On the visible side of a pair of scissors, the end of a brass pivot nut with an open M3 thread needs a cover that film can't catch on and glue can't fill. Measured up from the blade's face at z = 0, the nut is 8 mm across to z = 0.7, 8.8 mm to z = 1.4, then narrows to 5.6 mm at its flat top, z = 2.5. The blade, almost 16 mm wide here, turns under the cover and must not rub on it. The cover may be 5 mm high at most, must stay on through knocks and wet wiping, and is made 500,000 times a year.

A smooth cover that never comes off is easiest to mould in place. Polypropylene is injected round the nut, with a pin in the thread to keep the melt out. It closes under the 8.8 mm flange, where a lip 0.5 mm high hooks in by 0.4 mm, so no snap or glue is needed.

The outside is a plain dome, 11.5 mm across and 3.8 mm high, without slot or step. It stays inside the blade's width and under the height limit. Its crown falls smoothly to the rim, so film slides over.

The wall is 1.3 mm over the thread and 0.8 mm at its thinnest, above the nut's sloping shoulder. The underside stops at z = 0.2, which keeps it clear of the turning blade.

The part in CadQuery (millimetres):

```python
"""Cap."""

import math

import cadquery as cq

NUT_H = 2.5
NUT_HEAD = [(4, 0, 0.2), (4, 0.7, 0.15), (4.4, 0.7, 0.2), (4.4, 1.4, 0.3), (2.8, NUT_H, 0.5)]  # collar and flange
CAP_D = 11.5
CAP_H, CAP_CROWN_R = 3.8, 8.5
CAP_GAP = 0.2  # the thumb blade turns clear under the cap


def nut_section():
    """Half the nut head's section; z = 0 is the face that bears on the thumb blade."""
    corners = [(x, z) for x, z, _ in NUT_HEAD]
    section = cq.Sketch().polygon([(0, 0), *corners, (0, NUT_H), (0, 0)])
    for x, z, radius in NUT_HEAD[1:]:  # the rounding at the foot of the collar lies below the cap
        section = section.reset().vertices(cq.selectors.NearestToPointSelector((x, z, 0))).fillet(radius)
    return section.reset()


def nut_body():
    return cq.Workplane("XZ").placeSketch(nut_section()).revolve(360, (0, 0, 0), (0, 1, 0))


def crown_point(degrees):
    angle = math.radians(degrees)
    return CAP_CROWN_R * math.sin(angle), CAP_H - CAP_CROWN_R * (1 - math.cos(angle))


def dome():
    return (
        cq.Workplane("XZ")
        .moveTo(0, CAP_H)
        .threePointArc(crown_point(12.5), crown_point(25))
        .tangentArcPoint((CAP_D / 2, CAP_GAP), relative=False)
        .lineTo(0, CAP_GAP)
        .close()
        .revolve(360, (0, 0, 0), (0, 1, 0))
    )


result = dome().cut(nut_body())  # moulded round the nut's flange
```
